The tilting housing of a robot's wrist needs a journal on its left side that also carries the ring gear which drives it. Distances run left from the wrist's middle plane. The housing offers a face at 36 mm in a round recess 98 mm across and 2 mm deep, with ten M6 threads on an 86 mm circle, at 30, 50, 70, 90 and 165° to either side. The ring gear has a 60 mm bore, is 10 mm thick and starts at 60 mm, behind a 0.5 mm shim. A taper roller bearing, 30 × 55 × 17 mm, starts at 78 mm, also behind a 0.5 mm shim. A gear inside the housing turns out to 44 mm, within 36 mm of the axis. The joint peaks at 445 Nm, and the bearing then takes about 12 kN across. 1,200 a year, in oil.

Three diameters must run true to each other: the spigot in the housing, the pilot of the ring gear and the bearing seat. One turned piece of C45 gives that, and only the bearing seat is ground.

The disc is 97.95 mm across and enters the recess by 2 mm. It ends at 59.5 mm to leave room for the shim, and a 59.95 mm pilot centres the ring gear. Then comes a 38 mm shoulder for the bearing's shim and a 30 mm journal to 95 mm, the full width of the bearing. At 12 kN the journal bends at only about 40 MPa.

A recess 74 mm across and 12 mm deep in the back clears the gear in the housing by 4 mm in depth and 1 mm at its rim.

Ten plain 6.6 mm holes let long screws clamp gear, shim and disc to the housing together. At about 14 kN each and a friction of 0.12, they hold 10 × 14,000 × 0.12 × 0.043 = 722 Nm, against the peak of 445.

CAD program (build123d, mm):

```python
"""Support disc."""

import math
from typing import NamedTuple
from build123d import *

LEAD = 0.5  # lead-in chamfer
SLIP = 0.05  # off a spigot
SNUG = 0.012  # under a bearing, k6
SHIM = 0.5  # nominal; the fitter picks the thickness that sets the mesh or the preload
PITCH = {3: 0.5, 4: 0.7, 5: 0.8, 6: 1, 8: 1.25, 10: 1.5, 12: 1.75, 14: 2}
CLEARANCE = {3: 3.4, 4: 4.5, 5: 5.5, 6: 6.6, 8: 9, 10: 11, 12: 13.5, 16: 18.5}


class Ring(NamedTuple):
    bore: float
    outer: float
    width: float


FORK_LEFT = 78
TILT_BEARING = Ring(30, 55, 17)
DISC_Y = 36
DISC_D = 98
RING_Y = 60
RING_THICK = 10
RING_PILOT = 60


def top(z, x=0, y=0):
    return Plane((x, y, z), (1, 0, 0), (0, 0, 1))


def polar(radius, angle, about=(0, 0)):
    return about[0] + radius * math.cos(math.radians(angle)), about[1] + radius * math.sin(math.radians(angle))


def outline(corners):
    """A face bounded by straight lines, with a tangent arc at each corner that has a radius."""
    points, ends, edges = [Vector(c[0], c[1]) for c in corners], [], []
    for k, (p, corner) in enumerate(zip(points, corners)):
        radius = corner[2] if corner[2:] else 0
        a, b = (points[k - 1] - p).normalized(), (points[(k + 1) % len(points)] - p).normalized()
        half = math.radians(a.get_angle(b)) / 2
        run = radius / math.tan(half)
        ends.append((p + a * run, p + (a + b).normalized() * (radius / math.sin(half) - radius), p + b * run) if radius else (p,))
    for before, here in zip(ends[-1:] + ends, ends):
        if (here[0] - before[-1]).length > 1e-6:
            edges.append(Edge.make_line(before[-1], here[0]))
        if here[1:]:
            edges.append(Edge.make_three_point_arc(*here))
    return Face(Wire(edges))


def broken(profile, by=LEAD):
    """A turned profile with a lead-in chamfer on each square outside corner."""
    points = [Vector(c[0], c[1]) for c in profile]
    hand = sum(a.cross(b).Z for a, b in zip(points, points[1:] + points[:1]))
    result = []
    for k, (p, corner) in enumerate(zip(points, profile)):
        a, b = p - points[k - 1], points[(k + 1) % len(points)] - p
        if p.X and not corner[2:] and abs(a.dot(b)) < 1e-6 and a.cross(b).Z * hand > 0 and min(a.length, b.length) > 2.5 * by:
            result += [(q.X, q.Y) for q in (p - a.normalized() * by, p + b.normalized() * by)]
        else:
            result.append(corner)
    return result


def stairs(steps, start):
    """One side of a turned profile from its steps, each (diameter, height at which it ends)."""
    return [(d / 2, z) for (d, end), begin in zip(steps, [start, *(s[1] for s in steps)]) for z in (begin, end)]


def stepped(outside, inside=(), start=0):
    """The profile of a shaft or sleeve."""
    return broken(stairs(outside, start) + stairs(inside or [(0, outside[-1][1])], start)[::-1])


def turn(profile, on=Plane.XY, mode=Mode.ADD):
    """A profile revolved about a plane's normal."""
    return revolve(Plane(on.origin, on.x_dir, -on.y_dir) * outline(profile), Axis(on.origin, on.z_dir), mode=mode)


class Cut(NamedTuple):
    """A machined feature. Its plane lies on the finished face and looks at the spindle."""
    kind: str
    name: str
    on: Plane
    size: object
    depth: float
    spots: tuple = ((0, 0),)
    fine: float = 0

    @property
    def pitch(self):
        return self.fine or PITCH[self.size]


def cutter(cut):
    """The room that one feature takes out, at the origin."""
    if isinstance(cut.size, list):
        return Solid.extrude(outline(cut.size), (0, 0, cut.depth if cut.kind == "face" else -cut.depth))
    r, deep = cut.size / 2, -cut.depth
    if cut.kind == "face":
        profile = [(r, 0), (r, cut.depth)]
    elif cut.kind == "tap":
        profile = [(r, 0), (r, deep), (r - cut.pitch / 2, deep), (r - cut.pitch / 2, deep - 2 * cut.pitch)]
    elif cut.kind == "bore":
        profile = [(r + LEAD, 0), (r, -LEAD), (r, deep)]
    else:
        profile = [(r, 0), (r, deep)]
    return Solid.revolve(Plane.XZ * outline([(0, 0), *profile, (0, profile[-1][1])]), 360, Axis.Z)


def machine(cuts):
    """Cuts faces, pockets, bores and drilled, reamed or tapped holes, each at the spots of its pattern."""
    tools = [cut.on.location * Pos(*spot) * tool for cut in cuts for tool in [cutter(cut)] for spot in cut.spots]
    if tools:
        add(tools, mode=Mode.SUBTRACT)


RING_SPOTS = [polar(43, side * angle) for side in (-1, 1) for angle in (30, 50, 70, 90, 165)]
DISC_END = FORK_LEFT + TILT_BEARING.width
SUPPORT_STEPS = [(DISC_D - SLIP, RING_Y - SHIM), (RING_PILOT - SLIP, RING_Y + RING_THICK), (38, FORK_LEFT - SHIM), (TILT_BEARING.bore + SNUG, DISC_END)]
SUPPORT_HOLLOW = [(74, DISC_Y + 12), (0, DISC_END)]
SUPPORT_CUTS = [Cut("drill", "ring gear screws", top(RING_Y - SHIM), CLEARANCE[6], RING_Y - DISC_Y, RING_SPOTS)]
profile = stepped(SUPPORT_STEPS, SUPPORT_HOLLOW, DISC_Y)
cuts = SUPPORT_CUTS

with BuildPart() as piece:
    turn(profile)
    machine(cuts)

result = piece.part
```
